A quadcopter's battery stands between two frame plates and must not slide forward or back. One of these parts stops it at each end.

Heights are from the lower plate's top face, widths from the centreline.
- Lower plate: 2 mm thick, with two slots 10.2 x 2.2 mm centred at ±20 mm, long side across the craft.
- Upper plate: underside at 36 mm, 2 mm thick. It is open over the middle 70 mm, with a notch 76.2 mm wide and 2.2 mm long at the part, and needs support beside that notch.
- Battery: 65 mm wide, from 2 to 48 mm high, 1.15 kg. A foam pad 56 x 32 mm, from 4 to 36 mm high, is glued to the part's face.
- Load: the battery's weight, 11 N, with the craft held nose down, and knocks in handling.
- A cover leaves 50 mm of height over the middle 50 mm.
- 1,000 a year.

The slots and the notch are 2.2 mm long, so a flat 2 mm plate fits both with 0.2 mm of play. That makes it a plain laser-cut profile in 7075, with no bends and no screws.

Two tabs, 10 mm wide and 2 mm deep, stand in the lower slots. Their corners are chamfered 0.5 mm to find the way in. The body is 82 mm wide up to 36 mm, where its shoulders carry the upper plate. Above them, 76 mm wide ears fill the notch to the plate's top face. The part is then held at both edges, and the closed frame traps it.

The battery rises 10 mm above the upper plate, so a crest 48 mm wide goes on to 45 mm and backs most of that height. It stays 5 mm under the cover. The crest's corners are rounded 4 mm, because hands reach past them to change the battery. That eases the crest only in outline, though. Left square along both faces, its laser-cut edges could cut a finger or the battery's wrapping, and so could those of the ears' tops, which lie bare in the opening for 11 mm on each side of the crest. So the edges of the crest and of the ears' tops are broken by 0.3 mm on both faces after cutting.

CAD program (CadQuery, mm):

```python
"""Bulkhead. The battery's end stop: its tabs stand in the lower plate, its ears in the upper one, which lies on its shoulders."""

import cadquery as cq

PLATE_T = 2
PLATE_GAP = 36
WINDOW_CORNER = 4
EDGE_BREAK = 0.3  # on both faces, where hands and the battery pass
BULKHEAD_W, BULKHEAD_EARS, BULKHEAD_CREST = 82, 76, (48, 45)
TAB_Y = 20
TAB_W = 10

standing = (True, False, True)
tabs = (
    cq.Workplane("XY")
    .pushPoints([(-TAB_Y, -PLATE_T), (TAB_Y, -PLATE_T)])
    .box(TAB_W, PLATE_T, PLATE_T, centered=standing)
)
bulkhead = (
    cq.Workplane("XY")
    .box(BULKHEAD_W, PLATE_GAP, PLATE_T, centered=standing)
    .union(cq.Workplane("XY").box(BULKHEAD_EARS, PLATE_GAP + PLATE_T, PLATE_T, centered=standing))
    .union(cq.Workplane("XY").box(*BULKHEAD_CREST, PLATE_T, centered=standing))
    .edges("|Z and >Y")
    .fillet(WINDOW_CORNER)
    .union(tabs)
    .edges("|Z and <Y")
    .chamfer(0.5)
)

bare = bulkhead.edges().filter(
    lambda edge: edge.Center().y > PLATE_GAP + PLATE_T - 0.1 and abs(edge.Center().z) > PLATE_T / 2 - 0.1
)  # crest and ears' tops
result = bare.chamfer(EDGE_BREAK)
```
